- Connects a servo motor's shaft to the wave generator of a reducer. Lengths run from the shaft's shoulder (0) toward the output.
- Shaft: 12 mm, ending at 10, parallel key 4 x 4 mm, end screw M4 or M5 with a washer of up to 16 x 2 mm, which clamps the hub to the shoulder.
- Coupling disc: back face at 10, bore 21 mm, two lugs 5.975 mm wide, 4.5 mm long and 2.2 mm high on a 27.5 mm circle. They slide 0.25 mm each way.
- Cam: bore 20.5 mm. It is retained on the motor side by a 20 mm shaft circlip, 1.2 mm thick, and a 0.5 mm shim; the cam's shoulder for them lies at 3.4, with 0.2 mm of end float.
- Screw heads turn slowly at 14, on a 24 mm circle. Keep 1 mm off them.
- Torque: 2.7 N m at worst; speed: 6,500 rpm at most. 5,000 a year.

Everything stacks on one 20 mm body, turned from C45 bar. The loads are light: 2.7 N m puts 450 N on the key, about 25 MPa on the keyway's side, so the steel needs no hardening for it.

Counting back from the cam's shoulder, 0.2 mm of float, the shim and the circlip put the groove's edge at 1.5. It is 19 mm across and 1.3 mm wide. Over the broached keyway's corners 1.4 mm of steel remains under it.

At the other end a flange, 32 mm across and 2.5 mm thick, backs the coupling disc and drives it through two slots. They are 6 mm wide, milled and then ground, since their fit adds to the play. They begin 10.3 mm from the axis, so the lugs can slide freely.

The flange ends at 12.5, which is 1.5 mm short of the screw heads. A washer on top would use that up, so a recess of 17 x 2 mm sinks it.

The part in CadQuery (millimetres):

```python
"""Input hub. Keyed to the motor shaft, between its shoulder and an end screw; drives the coupling disc by two slots in its flange.
The shaft's shoulder lies at z = -3 here, so each z is 3 less than the length counted from the shoulder."""

import cadquery as cq

LEAD = 0.3  # lead-in of small seats
PILOT_H = 3
CAM_Z = -2
CAM_W = 7
DISC_T = 2
SLOT_W, SLOT_H, SLOT_FLOOR, SLOT_R = 6, 2.5, 10.3, 1.7
HUB_D, HUB_FLANGE_D = 20, 32
HUB_BORE, KEY_W, KEY_TO = 12, 4, 7.8  # motor shaft 12 (H7) with a DIN 6885 key 4 x 4
HUB_RECESS_D, HUB_RECESS_H = 17, 2  # sinks the shaft's end washer, 16 x 2 at most; the head of its M4 or M5 screw stands free inside the circle of turning screw heads
CLIP_GROOVE_D, CLIP_GROOVE_W, CLIP_EDGE = 19, 1.3, 1.5  # DIN 471 groove for a 20 mm shaft
HUB_Z = -PILOT_H  # the shaft's shoulder; the hub's other end then runs 1.5 from the turning screw heads
CLIP_Z = HUB_Z + CLIP_EDGE
DISC_Z = CAM_Z + CAM_W
HUB_FLANGE_Z = DISC_Z + DISC_T
HUB_END_Z = HUB_FLANGE_Z + SLOT_H


def half_section(*corners):
    """A sketch to revolve, through corners given as (diameter, length)."""
    return cq.Workplane("XZ").polyline([(d / 2, z) for d, z in corners]).close()


def rims(part, *places):
    """The round edges at (diameter, length)."""
    circles = part.edges("%CIRCLE")
    return circles.filter(lambda e: any(abs(2 * e.radius() - d) < 1e-4 and abs(e.Center().z - z) < 1e-4 for d, z in places))


floor = HUB_END_Z - HUB_RECESS_H
hub = half_section(
    (HUB_BORE, HUB_Z), (HUB_D, HUB_Z), (HUB_D, CLIP_Z), (CLIP_GROOVE_D, CLIP_Z), (CLIP_GROOVE_D, CLIP_Z + CLIP_GROOVE_W), (HUB_D, CLIP_Z + CLIP_GROOVE_W),
    (HUB_D, HUB_FLANGE_Z), (HUB_FLANGE_D, HUB_FLANGE_Z), (HUB_FLANGE_D, HUB_END_Z), (HUB_RECESS_D, HUB_END_Z), (HUB_RECESS_D, floor), (HUB_BORE, floor),
).revolve(360, (0, 0), (0, 1))
hub = rims(
    hub, (HUB_BORE, HUB_Z), (HUB_D, HUB_Z), (HUB_FLANGE_D, HUB_FLANGE_Z), (HUB_FLANGE_D, HUB_END_Z), (HUB_RECESS_D, HUB_END_Z), (HUB_BORE, floor)
).chamfer(LEAD)

slots = (
    cq.Workplane("XY", origin=(0, 0, HUB_FLANGE_Z))
    .rarray(2 * SLOT_FLOOR + HUB_FLANGE_D / 2, 1, 2, 1)
    .rect(HUB_FLANGE_D / 2, SLOT_W)
    .extrude(SLOT_H)
    .edges("|Z")
    .fillet(SLOT_R)
)
keyway = cq.Workplane("XY", origin=(0, 0, HUB_Z)).box(KEY_TO, KEY_W, HUB_END_Z - HUB_Z, centered=(False, True, False))

result = hub.cut(slots).cut(keyway)
```
